Design the swinging jaw of locking pliers for oil filters, 20,000 a year. It turns about 58 degrees on its main pivot. Take that pivot as (0, 0), with x toward the handles' tails and y toward the fixed jaw, the jaw in its closest position.

- Main pivot: a 5.9 mm pin between cheeks 8.0 to 8.2 mm apart, carrying 7 kN.
- Drive pivot at (-4.2, -28): a 5.9 mm pin in a fork 8.0 mm wide inside, pushing with 6.1 kN.
- The fixed jaw's unmachined underside passes 6.3 mm above the main pivot. It comes down on both sides: to y = 0.2 at x = -16, where the swinging jaw stops against it in its closest position, and to y = 1 between x = 11 and x = 15.
- A return spring, 6.4 mm in outside diameter with 0.9 mm wire and round loops 4.6 mm inside, hooks on near (0.6, -15). It pulls 28 N toward (53.5, 6.4).
- Canisters: 60 mm, centred near (-70, -27) with the jaw turned open 5 degrees; 115 mm, near (-55, -51) at 49 degrees. Grip is 2,000 N on an oily shell.

The jaw is a bell crank: canister on one arm, drive pin on the other, with kilonewtons on both pins. I forge it in 42CrMo4 and harden it to 48 HRC, with 5 degrees of draft from the middle plane.

The body is 7.85 mm thick, so it runs free in an 8.0 mm gap; the nose is 11 mm to spread the bite. Two broached rows of four teeth stand 16 degrees apart, so that a canister touches both. Behind them a 6 mm radius eases the section that bends most.

Both pivots are drilled 6 mm. The boss round the main one has a 5.2 mm radius, which leaves 1.1 mm under the fixed jaw with both surfaces as forged.

The spring's loop can't close round a full-thickness body. A pocket in each side thins it to 2.6 mm round a 3.6 mm eye, and the loop passes through that.

The part in FreeCAD (millimetres):

```python
"""Moving jaw."""

import math
import FreeCAD as App
import Part
from FreeCAD import Vector


def polar(start, length, angle):
    return start[0] + length * math.cos(math.radians(angle)), start[1] + length * math.sin(math.radians(angle))


ORIGIN = (0, 0)
A = ORIGIN  # moving jaw in the fixed handle
B = (-4.2, -28)  # moving handle on the moving jaw
PIVOT_HOLE = 6
JAW_T, NOSE_T = 8, 11  # the cheeks are riveted tight on the fixed jaw
MOVING_T = JAW_T - 0.15  # so that the moving jaw runs free between them
DRAFT, EDGE_R, RAMP, RAMP_R = 5, 0.6, 3, 1.5
PANEL, PANEL_DEPTH = (17, 6.2), 0.5
TEETH, TOOTH_PITCH, TOOTH_DEPTH, ROOT_R = 4, 4, 2.4, 0.5
HOLLOW_R = 6  # behind the last tooth, where a jaw bends most; forged and broached alike, so that the cut runs out without a step
BOSS_R = 5.2
MOVING_JAW_BACK = [(-89, -56.5, 2), (-84, -61, 2), (-71, -62, 70), (-42, -55.5, 120), (-22, -46, 50), (-6.5, -35.7, 7)]
MOVING_JAW_HEEL = [(2, -34, 6), (2, -22, 3), (5.5, -16, 3), (4, -7, 3), (BOSS_R, -2, BOSS_R), (BOSS_R, BOSS_R, BOSS_R), (-3.1, BOSS_R, BOSS_R), (-6, 1, 2)]  # relieved for the spring and the fixed jaw at the widest opening
MOVING_JAW_THROAT = [(-17.6, 0.1, 1.5), (-19, -16.5, 70), (-32, -41, 35), (-47.5, -48.5, HOLLOW_R)]
MOVING_JAW_PAD = [(-52.5, -45, 1.5), (-65.5, -48.5, 1.5), (-67.5, -51, 1.5), (-71, -51, 1.5), (-73.5, -48.7, 1.5), (-86.5, -48.3, 1.5), (-89, -51, 1.5)]
MOVING_ROWS = [((-85.9, -49.8), -2), ((-65.1, -49.9), 14)]
MOVING_FLANKS = [(-91, -53.6)], [(-71.5, -52.6), (-67, -52.4)], [(-47.5, -49.2), (-36, -40), (-91, -40)]
MOVING_STEP, MOVING_PANEL = ((-40, -50), 18), ((-20, -37.5), 20)
EYE, EYE_HOLE, EYE_T = (0.6, -15), 3.6, 2.6
EYE_POCKET, EYE_POCKET_R, EYE_POCKET_FILLET = (2.5, -14.5), 6.5, 2
X_AXIS, Z_AXIS = Vector(1, 0, 0), Vector(0, 0, 1)


def drafted(corners, height):
    """A block on the outline with rounded corners (x, y, radius), counterclockwise, that narrows upwards by the draft."""
    slope = math.tan(math.radians(DRAFT))
    low, high, faces = [], [], []
    for before, corner, after in zip(corners[-1:] + corners[:-1], corners, corners[1:] + corners[:1]):
        x, y, radius = corner
        lean = math.degrees(math.atan2(y - before[1], x - before[0]))
        turn = (math.degrees(math.atan2(after[1] - y, after[0] - x)) - lean + 180) % 360 - 180
        side = math.copysign(1, turn)  # -1 in a hollow corner
        centre = polar(corner, radius / math.cos(math.radians(turn / 2)), lean + turn / 2 + 90 * side)
        start = lean - 90 * side
        top_radius = radius - side * height * slope
        for rim, r, z in ((low, radius, 0), (high, top_radius, height)):
            rim.append([Vector(*polar(centre, r, start + part * turn), z) for part in (0, 0.5, 1)])
        cone = Part.makeCone(radius, top_radius, height, Vector(), Z_AXIS, abs(turn))
        cone = cone.rotated(Vector(), Z_AXIS, min(start, start + turn)).translated(Vector(*centre, 0))
        faces += [face for face in cone.Faces if isinstance(face.Surface, Part.Cone)]
    for rim in (low, high):
        edges = []
        for arc, following in zip(rim, rim[1:] + rim[:1]):
            edges += [Part.Arc(*arc).toShape(), Part.LineSegment(arc[2], following[0]).toShape()]
        faces.append(Part.Face(Part.Wire(edges)))
    for i in range(len(corners)):
        wall = [low[i - 1][2], low[i][0], high[i][0], high[i - 1][2]]
        faces.append(Part.Face(Part.makePolygon(wall + wall[:1])))
    return Part.makeSolid(Part.Shell(faces))


def rounded(corners):
    """A flat face on the outline with rounded corners (x, y, radius); radius 0 stays sharp."""
    arcs, ends = [], []
    for before, corner, after in zip(corners[-1:] + corners[:-1], corners, corners[1:] + corners[:1]):
        point, radius = Vector(corner[0], corner[1], 0), corner[2]
        back = (Vector(before[0], before[1], 0) - point).normalize()
        ahead = (Vector(after[0], after[1], 0) - point).normalize()
        half = back.getAngle(ahead) / 2
        reach = radius / math.tan(half)
        start, end = point + back * reach, point + ahead * reach
        if radius:
            middle = point + (back + ahead).normalize() * (radius / math.sin(half) - radius)
            arcs.append(Part.Arc(start, middle, end).toShape())
        ends.append((start, end))
    lines = [Part.LineSegment(this[1], following[0]).toShape() for this, following in zip(ends, ends[1:] + ends[:1])]
    return Part.Face(Part.Wire(Part.sortEdges(arcs + lines)[0]))


def oval_panel(depth):
    """The oval with slanted walls, its floor on the XY plane."""
    length, width = PANEL
    half = (length - width) / 2
    top = width / 2
    floor = top - depth * math.tan(math.radians(30))
    right = Part.makeCone(floor, top, depth, Vector(), Z_AXIS, 180).rotated(Vector(), Z_AXIS, -90).translated(Vector(half, 0, 0))
    left = right.rotated(Vector(), Z_AXIS, 180)
    section = [Vector(-half, -floor, 0), Vector(-half, floor, 0), Vector(-half, top, depth), Vector(-half, -top, depth)]
    middle = Part.Face(Part.makePolygon(section + section[:1])).extrude(Vector(2 * half, 0, 0))
    return middle.multiFuse([right, left]).removeSplitter()


def forging(corners, thick, step, panel, stock):
    """The upper half of a jaw as forged: thick nose, ramp, thin body, round edges and an oval panel in the side. stock: on each side of the body."""
    body = thick / 2 + stock
    side = rounded([(-100, NOSE_T / 2, 0), (0, NOSE_T / 2, RAMP_R), (RAMP, body, RAMP_R), (100, body, 0), (100, 2 * NOSE_T, 0), (-100, 2 * NOSE_T, 0)])
    above = side.translated(Vector(0, 0, -80)).extrude(Vector(0, 0, 160))
    above = above.rotated(Vector(), X_AXIS, 90).rotated(Vector(), Z_AXIS, step[1]).translated(Vector(*step[0], 0))
    depth = PANEL_DEPTH + stock
    oval = oval_panel(depth).rotated(Vector(), Z_AXIS, panel[1]).translated(Vector(*panel[0], body - depth))
    jaw = drafted(corners, NOSE_T).cut(above)
    edges = []
    for face in jaw.Faces:
        u0, u1, v0, v1 = face.ParameterRange
        if abs(face.normalAt((u0 + u1) / 2, (v0 + v1) / 2).z) < 0.5:
            edges += [edge for edge in face.Edges if min(end.Z for end in edge.Vertexes) > EDGE_R]
    return jaw.makeFillet(EDGE_R, edges).cut(oval)


def teeth(row, side):
    """Crests and roots of one row. With side 1 the metal lies to its left."""
    first, way = row
    points = [(*first, 0)]
    for k in range(1, TEETH):
        root = polar(polar(first, (k - 0.5) * TOOTH_PITCH, way), side * TOOTH_DEPTH, way + 90)
        points += [(*root, ROOT_R), (*polar(first, k * TOOTH_PITCH, way), 0)]
    return points


def gullet(rows, flanks, side):
    """What the broach takes from a jaw: both rows of teeth, and the flanks before, between and after them."""
    near, far = (teeth(row, side) for row in rows)
    before, between, after = flanks
    before = [(*point, 0) for point in before]
    between = [(*point, ROOT_R) for point in between]
    after = [(*after[0], HOLLOW_R)] + [(*point, 0) for point in after[1:]]
    return rounded(before + near + between + far + after)


def moving_forging(stock=0):
    pocket = Part.makeCone(EYE_POCKET_R - 1, EYE_POCKET_R + 0.5, (JAW_T + 1 - EYE_T) / 2)
    rim = min(pocket.Edges, key=lambda edge: edge.BoundBox.ZMax)
    pocket = pocket.makeFillet(EYE_POCKET_FILLET, [rim]).translated(Vector(*EYE_POCKET, EYE_T / 2))
    half = forging(MOVING_JAW_BACK + MOVING_JAW_HEEL + MOVING_JAW_THROAT + MOVING_JAW_PAD, MOVING_T, MOVING_STEP, MOVING_PANEL, stock)
    half = half.cut(pocket)
    return half.fuse(half.mirror(Vector(), Z_AXIS))


broach = gullet(MOVING_ROWS, MOVING_FLANKS, -1).translated(Vector(0, 0, -NOSE_T)).extrude(Vector(0, 0, 2 * NOSE_T))
pivots = [Part.makeCylinder(PIVOT_HOLE / 2, 2 * NOSE_T, Vector(*point, -NOSE_T)) for point in (A, B)]
eye = Part.makeCylinder(EYE_HOLE / 2, 2 * NOSE_T, Vector(*EYE, -NOSE_T))

result = moving_forging().cut(broach).cut(pivots).cut(eye)
Part.show(result)
```
